Between the rover's sloping suspension arm and its front steering head there is a short level link, square to the arm. It is permanently joined to a sleeve on the arm, and the head slides on its other end.

Datum: the sleeve's axis.

- Arm sleeve: 18 mm outside, 20 mm long, sloping at 23°. It is aluminium and can be welded.
- Head sleeve: bore 15.1 mm, from 35 to 55 mm out, where the head's wall closes it. A level 3 mm spring pin, running fore and aft, crosses it at 45 mm.

Seen from the link, the pin is turned 23° from the arm sleeve's axis, one way on the left of the rover and the other way on the right. Stock one part for both.

The wheel pushes up with 59 N at 74 mm. Four a year.

The head's sleeve asks for a 15 mm tube. I take 6063-T6 with a 1.5 mm wall, which welds well to the arm's sleeve.

The inner end is coped to the sleeve's 18 mm, so the weld runs all round a close joint. A full cope would leave two knife-edged ears that burn away under the torch. They are cut off 5.5 mm from the sleeve's axis, which leaves a small flat on each. The outer end is square and stops 54.5 mm out, 0.5 mm short of the head's wall. At the full 55 mm it would touch the wall with no gap, and a tube cut slightly long would stop the pin holes from lining up.

At the weld the wheel bends the tube with 59 × 65 = 3.8 N m, or 20 MPa. That is low enough for metal softened by welding.

Two 3 mm holes cross the tube at 45 mm, one turned 23° each way. The left side uses one and the right side the other, so there is no handed part to mix up.

The model, in CadQuery:

```python
"""Front cross tube."""

from math import cos, radians, sin
import cadquery as cq

TRACK_Y = 200  # steering axes from the centre line
ROCKER_Y = 131
ARM_ANGLE = 23  # all eight suspension tubes slope alike
HOUSING_SEAT = 14
TUBE_D = 15
TUBE_WALL = 1.5
SLEEVE_D = 18
SLEEVE_L = 20
SLEEVE_PIN_AT = SLEEVE_L / 2  # a spring pin through each sleeve and its tube sets camber, caster, toe and track
CROSS_PIN_D = 3

COPED_LENGTH = TRACK_Y - HOUSING_SEAT - ROCKER_Y
COPE_EAR = 5.5  # the ears of a coped end stop short of a knife edge
WALL_GAP = 0.5  # the pin places this tube, clear of the steering head's wall

tube = (
    cq.Workplane("XY", origin=(0, 0, COPE_EAR))
    .circle(TUBE_D / 2)
    .circle(TUBE_D / 2 - TUBE_WALL)
    .extrude(COPED_LENGTH - WALL_GAP - COPE_EAR)
)

# It is welded across a clamp sleeve whose axis is X.
tube = tube.cut(cq.Workplane("YZ").circle(SLEEVE_D / 2).extrude(TUBE_D, both=True))

# A cross tube has two pin holes: one serves the left side, one the right.
for angle in (-ARM_ANGLE, ARM_ANGLE):
    along = (cos(radians(angle)), sin(radians(angle)), 0)
    pin_plane = cq.Plane(origin=(0, 0, COPED_LENGTH - SLEEVE_PIN_AT), xDir=(0, 0, 1), normal=along)
    tube = tube.cut(cq.Workplane(pin_plane).circle(CROSS_PIN_D / 2).extrude(TUBE_D, both=True))

result = tube
```
